Here is the drive pulley for a belt that runs on edge; we make 400 a year, and the shop can't cut gear teeth. Zero is the middle of the belt, up is towards the motor.

The belt is HTD 5M, 9 mm wide and 9.4 at most, and its two runs lie 20.7 mm apart at the pitch line. The motor's face is at +13 and its pilot reaches down to +11. Its 5 mm shaft ends at -3 and has a flat 2 mm from the axis. A key can come in from the side at +8. Above +6.5 the pulley turns inside a 22 mm bore.

The lower end runs in a 695 bearing, 5 mm bore and 4 mm wide, whose upper face lies at -6 and sets the pulley's height. Two loose flange discs, 24 mm across and 0.5 mm thick, have 15 mm bores with a 0.3 mm countersink outside. The belt pulls with 80 N; the motor gives up to 0.59 Nm.

Runs 20.7 mm apart mean 13 teeth. As the shop can't cut them, the pulley is turned from bought 6061 toothed bar, then tapped and anodised. Teeth, hub and bearing journal are one piece, so they run true to each other.

The toothed part is 10.4 mm long. Even a 9.4 mm belt then has 1 mm of play between the flanges. Each flange sits on a 14.95 mm seat, whose edge is spread into the countersink with a ring punch.

Above the teeth stands a hub 13 mm across, up to +10.5, just short of the motor's pilot. It has an M3 thread at +8 for a set screw on the shaft's flat, with 4 mm of wall for it. The blind 5.01 mm bore goes down to -3.7, past the shaft's end. Below, a 7.2 mm shoulder rests on the bearing at -6, and a 5 mm journal is pressed into it.

The part in build123d (millimetres):

```python
"""Low pulley. It stands on the 695 bearing below it, which sets its height; its screw bears on the flat of the motor's shaft."""

import math
from build123d import *

DRILL_POINT = 0.3  # height of a drill's point over its diameter
LEAD_IN = 0.4
BELT_PITCH = 5
BELT_LAND = 0.57
LOW_BELT_W = 9
LOW_TEETH, TALL_TEETH = 13, 18
LOW_PITCH_R, TALL_PITCH_R = (n * BELT_PITCH / (2 * math.pi) for n in (LOW_TEETH, TALL_TEETH))
GROOVE_D, GROOVE_DEPTH, TIP_R = 3.2, 2.15, 0.45  # H5M pulley groove of ISO 13050, 0.15 wider than a tooth; its root is one arc
JOURNAL_GRIP = 0.005  # journals are k5; the outer rings slide into H7 seats
SMALL_BEARING = (5, 13, 4)
FLANGE_T = 0.5
SMALL_SHOULDER = (7.2, 0.3)
TRACK_W = LOW_BELT_W + 1.4  # between the flanges: the HTD 5M belt runs free at its widest, 0.4 over
FLANGE_BORE, FLANGE_PLAY, STAKE = 15, 0.05, 0.3  # a flange's seat is staked into its countersink
HUB_D = 13
HUB_H = 4.8
HUB_SCREW_Z = 8
HUB_BORE_DEPTH = 14.2
SHAFT_D = 5
DOWN = (Align.CENTER, Align.CENTER, Align.MAX)


def bore(d, depth, lead_in=0):
    Cylinder(d / 2, depth, align=DOWN, mode=Mode.SUBTRACT)
    if lead_in:
        Cone(d / 2, d / 2 + lead_in, lead_in, align=DOWN, mode=Mode.SUBTRACT)


def drilled(d, depth):
    bore(d, depth)
    with Locations((0, 0, -depth)):
        Cone(0, d / 2, DRILL_POINT * d, align=DOWN, mode=Mode.SUBTRACT)


def facing(way, points):
    """Locations whose z points along the way."""
    return Locations(*[Plane(p, z_dir=way).location for p in points])


def outline(corners, plane=Plane.XY):
    """A sketch through corners (u, v) or (u, v, radius)."""
    with BuildSketch(plane) as sketch:
        area = sum(a[0] * b[1] - a[1] * b[0] for a, b in zip(corners, corners[1:] + corners[:1]))
        Polygon(*[c[:2] for c in corners[::1 if area > 0 else -1]], align=None)
        for u, v, radius in (c for c in corners if len(c) > 2):
            fillet(sketch.vertices().sort_by_distance((u, v, 0))[0], radius)
    return sketch.sketch


def turned(profile):
    """Revolves a profile of (diameter, z) about z."""
    revolve(outline([(d / 2, z) for d, z in profile], Plane.XZ), Axis.Z)


SMALL_BEARING_Z = TRACK_W / 2 + FLANGE_T + SMALL_SHOULDER[1]  # from the belt's middle down to the bearing
LOW_TIP_D = 2 * (LOW_PITCH_R - BELT_LAND)
FLANGE_Z, FLANGE_SEAT_D = TRACK_W / 2 + FLANGE_T, FLANGE_BORE - FLANGE_PLAY


def tooth_form(teeth, tip_d):
    with BuildSketch() as form:
        Circle(tip_d / 2)
        with PolarLocations(tip_d / 2 - GROOVE_DEPTH + GROOVE_D / 2, teeth):
            Circle(GROOVE_D / 2, mode=Mode.SUBTRACT)
        fillet(form.vertices(), TIP_R)
    return form.sketch


def journal(d, shoulder_d, start, seat, end):
    return [(shoulder_d, start), (shoulder_d, seat), (d, seat), (d, end - LEAD_IN), (d - 2 * LEAD_IN, end), (0, end)]


def reverse(profile):
    return [(d, -z) for d, z in reversed(profile)]


def flange_seat(staked):
    """A ring punch sinks a vee in the seat's face, and spreads its edge into the flange's countersink."""
    d, low = FLANGE_SEAT_D, FLANGE_Z - STAKE
    edge = [(d, low), (d + 2 * STAKE, FLANGE_Z), (d - STAKE, FLANGE_Z), (d - 2 * STAKE, low), (d - 3 * STAKE, FLANGE_Z)] if staked else [(d, FLANGE_Z)]
    return [(d, TRACK_W / 2), *edge]


HUB_TOP, SHAFT_BORE = FLANGE_Z + HUB_H, SHAFT_D + 0.01
HUB = [(HUB_D, FLANGE_Z), (HUB_D, HUB_TOP - LEAD_IN), (HUB_D - 2 * LEAD_IN, HUB_TOP), (0, HUB_TOP)]
SMALL_JOURNAL = journal(SMALL_BEARING[0] + JOURNAL_GRIP, SMALL_SHOULDER[0], FLANGE_Z, SMALL_BEARING_Z, SMALL_BEARING_Z + SMALL_BEARING[2])
staked = True

with BuildPart() as pulley:
    extrude(tooth_form(LOW_TEETH, LOW_TIP_D), TRACK_W / 2, both=True)
    turned(reverse(flange_seat(staked) + SMALL_JOURNAL) + flange_seat(staked) + HUB)
    with Locations((0, 0, HUB_TOP)):
        bore(SHAFT_BORE, LEAD_IN, LEAD_IN)
        drilled(SHAFT_BORE, HUB_BORE_DEPTH)
    with facing((1, 0, 0), [(HUB_D / 2, 0, HUB_SCREW_Z)]):
        bore(3, HUB_D / 2)

result = pulley.part
```
